The ram of our log grapple needs two oil connections on its barrel, 600 a year. Design the piece that carries each one.

It is welded to a flat seat, sunk 1 mm into the 73 mm barrel, 23 mm long and 17 mm wide; an 8 mm hole in the middle leads to the bore. On top goes an elbow with a G 1/4 stud that reaches 11 mm in. Its 17 mm hexagon and seal need a flat face. At one of the two ports a hose-burst valve is screwed in first: its G 1/4 body is 7 mm long and must start 3.5 mm above the seat, so that its nose stays clear of the barrel. Both ports should use the same piece.

Oil pressure is 180 bar. Branches will knock against it.

Stacking the contents gives the height: 3.5 mm under the burst valve, 7 mm for its body and 11 mm for the elbow's stud make 21.5 mm, so the boss is 22 mm high. The port without the valve simply has room to spare.

Its outside is 22 mm. It fits the seat's 23 mm length, which places it along the barrel for welding, and the top face is wider than the elbow's hexagon, which measures 19.6 mm over its corners. Round the G 1/4 thread this leaves a wall of 4.4 mm. At 180 bar the hoop stress is highest at the thread, 18 × (11² + 6.58²) / (11² − 6.58²) = 38 MPa, so the wall serves knocks and welding more than pressure.

S355 bar welds well to the barrel, and turning gives both faces square to the bore, which guides the tap. The bore runs right through, but it is tapped after welding, so that heat can't distort the thread, and the tap then stops on the barrel's seat. This takes a bottoming tap: its lead of two threads is 2.7 mm long, so the full thread reaches below the burst valve, which starts 3.5 mm above the seat.

The model, in build123d:

```python
"""Port boss."""

from build123d import *

G14 = (13.16, 1.337)  # G 1/4 port thread, ISO 228
PORT_BOSS_D = 22
PORT_BOSS_H = 22
Z = Vector(0, 0, 1)
UP = (Align.CENTER, Align.CENTER, Align.MIN)


def at(origin, z=Z, x=None):
    return Plane(origin, x_dir=x, z_dir=z).location


def turn(*profile, start=(0, 0, 0), way=Z, mode=Mode.ADD):
    """Revolves a half section (radius, height) about the axis from start."""
    with BuildSketch(Plane.XZ) as half:
        Polygon(*profile, align=None)
    revolve(at(start, way) * half.sketch, Axis(start, way), mode=mode)


def groove(d0, d1, z0, z1):
    turn((d0 / 2, z0), (d1 / 2, z0), (d1 / 2, z1), (d0 / 2, z1), mode=Mode.SUBTRACT)


with BuildPart() as boss:
    Cylinder(PORT_BOSS_D / 2, PORT_BOSS_H, align=UP)
    chamfer(boss.edges().filter_by(GeomType.CIRCLE), 0.5)
    groove(0, G14[0], 0, PORT_BOSS_H)

result = boss.part
```
